Two arches on a survey boat's deck hold up a boom with antennas and a winch. This is the top of an arch, joining its two legs.

Datum: middle of the top face. The legs are steel channels, 1.9 mm thick, leaning 18° inwards. Their open sides face each other, with 121.2 mm clear between flanges 22 mm deep. At the top their inner faces are 229 mm either side of the datum.

A bracket for the boom, 63 mm across the boat and 106 mm along it, sits flat on the middle. On the front arch, an antenna lead passes down through the datum in a grommet for a 24 mm hole, hangs in a loop, and comes up again about 175 mm to one side.

The worst load is 350 N down at the middle, when the winch line snags. Spray, sun and knocks. Two in each boat, 120 a year.

The legs are steel, so this is too, and the three are welded into one arch before zinc and powder go on. At 120 a year, laser and press brake need no tooling of their own.

A flat strip would sag, so the sides are turned down 20 mm to make a channel. It is 121 mm wide and slips between the legs' flanges with 0.1 mm a side. At 457.4 mm long it leaves 0.3 mm at each leg, along the top face. Its ends are square and the legs lean, so below that the gap grows, to 6.8 mm at the sides' lower edges. The top is therefore welded to the legs' inner faces, and the sides where they lap the legs' flanges. At both places the gap is small enough to weld.

Taken as resting freely on the legs, 350 N × 457 / 4 gives 40 N m. At the 24 mm hole the modulus is about 425 mm³: 94 MPa, below the steel's yield.

Two 70 mm holes, 160 mm out, let the lead come up and save about 0.1 kg. Bending is low there. The bends leave 113 mm of flat for the bracket.

The part in CadQuery (millimetres):

```python
"""Cross member."""

import cadquery as cq

LEG_W = 125
STEEL_T = 1.9
ARCH_X = 231
CROSS_FLANGE = 20
CROSS_HOLE_D, CROSS_HOLE_X, RADIO_LEAD_D = 70, 160, 24
CROSS_W, CROSS_L = LEG_W - 2 * STEEL_T - 0.2, 2 * (ARCH_X - STEEL_T - 0.4)

inside = (
    cq.Workplane("XY", origin=(0, 0, -CROSS_FLANGE))
    .box(CROSS_L, CROSS_W - 2 * STEEL_T, CROSS_FLANGE - STEEL_T, centered=(True, True, False))
    .edges("|X and >Z")
    .fillet(STEEL_T)
)

result = (
    cq.Workplane("XY", origin=(0, 0, -CROSS_FLANGE))
    .box(CROSS_L, CROSS_W, CROSS_FLANGE, centered=(True, True, False))
    .edges("|X and >Z")
    .fillet(2 * STEEL_T)
    .cut(inside)
    .faces(">Z")
    .workplane(origin=(0, 0, 0))
    .pushPoints([(-CROSS_HOLE_X, 0), (CROSS_HOLE_X, 0)])
    .hole(CROSS_HOLE_D)
    .pushPoints([(0, 0)])
    .hole(RADIO_LEAD_D)
)
```
